Inside an aircraft's tail, two small servos turn the surfaces of a V-tail directly. This part holds both, each with its shaft on a hinge line.

Datum in mm: x from the centreline, y aft, z up.

- The hinge lines start at (±34.6, 817, 110.8), rise outward at 34.5° and sweep back 8.3°.
- Servo: 23 × 10 × 20. The top of its case lies 12 inside the starting point, along the line. The ears' undersides lie 5.5 below that top.
- Ear holes, parallel to the line: 8 behind and 20 ahead of it, for 2.2 tapping screws.
- Each servo slides in from outside and must come out again.
- The foam's pocket runs from 24.8 ahead of the line to 12.3 behind at its mouth, 11.5 inside the starting point. From there its end walls run straight across to the centreline, with 1.2° of draft. Its floor lies 7.5 under the line at the mouth and falls by 15 on the way to the centreline.
- Leads and their 10 × 4 plugs leave forward through the middle.
- Torque 0.31 N m a servo.
- 400 a year.

If each servo had its own seat, glue and foam would set the angle between them. One piece across the centreline fixes both shafts to each other; only its own place is left to the foam and the glue.

Each servo lies in a trough that is open below, with 0.2 mm of play at each end and nylon above it. Its ears rest on shoulders at both ends, over 6 mm long. Screw holes of Ø1.8 run 7 mm into them, and the screws 4.5 mm. At full torque the screws share a couple of 0.31 / 0.028 = 11 N, which is little for that depth.

The middle is cut away from below at the front, so that leads and plugs can be drawn through, and is hollowed from above.

The seat's front end lies 23.9 ahead of the line. The hinge line sweeps forward on its way in and the pocket's front wall does not, so at the seat's outer face that wall is only 24.1 ahead of the line, and an end at 24.5, just short of the mouth's 24.8, would run 0.4 mm into it. 23.9 clears it by nearly 0.2 mm and leaves 6.2 mm of shoulder.

The seat can't cure the pocket's floor, as the hinge lines set the servos' place. Their inner lower edges, which stand out below the troughs, run up to 1.2 mm into that floor. I ask the fuselage's designer to let its front edge fall by 20 instead of 15, which clears them by 0.3 mm. Its rear edge must keep its 15, as only 5 mm of foam lie under it at the centreline.

Two compound angles, mirrored, with undercuts between them would make a costly mould. Sintered PA12 needs none, holds tapping screws well, and suits 400 a year.

CAD program (CadQuery, mm):

```python
"""Tail servo seat. Holds both tail servos in line with their hinges"""

import math
import cadquery as cq

TAIL_SERVO = (23, 10, 20, 5.5, 5.5, 1.5, 28)
TAIL_DIHEDRAL, TAIL_SWEEP, TAIL_APEX, TAIL_ROOT, TAIL_Y = 34.5, 8.3, 87, 42, 817
TAIL_SERVO_TOP = -12
TAIL_SEAT_Y = (-23.9, 12)  # the pocket's front wall is at -24.1 by the seat's outer face


def span(a0, a1, b0, b1):
    return [(a0, b0), (a1, b0), (a1, b1), (a0, b1)]


def tail_plane():
    rise, sweep = math.radians(TAIL_DIHEDRAL), math.radians(TAIL_SWEEP)
    out, aft = cq.Vector(math.cos(rise), 0, math.sin(rise)), cq.Vector(0, 1, 0)
    return cq.Plane(
        origin=cq.Vector(0, TAIL_Y, TAIL_APEX) + out * TAIL_ROOT,
        xDir=out * math.cos(sweep) + aft * math.sin(sweep),
        normal=out.cross(aft),
    )


def to_centre(points, drop):
    """The solid between a rectangle square to the tail's hinge and the fuselage's middle; its lower side falls by drop."""
    ends = [cq.Vector(0, p.y, p.z - fall) for p, fall in zip(points, (drop, drop, 0, 0))]
    wires = [cq.Wire.makePolygon(section, close=True) for section in (points, ends)]
    return cq.Workplane(obj=cq.Solid.makeLoft(wires, True))


def servo_ears(servo):
    """Where a servo's two ear holes lie along its case, from the shaft."""
    length, _, _, shaft, _, _, pitch = servo
    return [shaft - length / 2 + k * pitch / 2 for k in (1, -1)]


length, width, height, shaft, ears, _, _ = TAIL_SERVO
face = TAIL_SERVO_TOP - ears
tail = tail_plane()

seat = to_centre([tail.toWorldCoords((face, y, z)) for y, z in span(*TAIL_SEAT_Y, -5, 11.6)], 10)

servo = (
    cq.Workplane(tail)
    .workplane(offset=-20)
    .moveTo(TAIL_SERVO_TOP - height - 0.3, shaft - length - 0.2)
    .rect(height + 0.3 - TAIL_SERVO_TOP, length + 0.4, centered=False)
    .extrude(20 + width / 2 + 0.2)
)

screws = (
    cq.Workplane(cq.Plane(origin=tail.toWorldCoords((face + 1, 0, 0)), xDir=tail.yDir, normal=tail.xDir * -1))
    .pushPoints([(y, 0) for y in servo_ears(TAIL_SERVO)])
    .circle(1.8 / 2)
    .extrude(8)
)

# for the leads and their plugs
leads = cq.Workplane("XY", origin=(-1, 770, 70)).box(13, 33, 29, centered=False)

middle = (
    cq.Workplane("XZ", origin=(0, 793 + 31, 0))
    .polyline([(-1, 100.5), (6.5, 100.5), (14, 106), (14, 120), (-1, 120)])
    .close()
    .extrude(31)
)

part = seat.cut(servo).cut(screws).cut(leads).cut(middle)
result = part.union(part.mirror("YZ"))
```
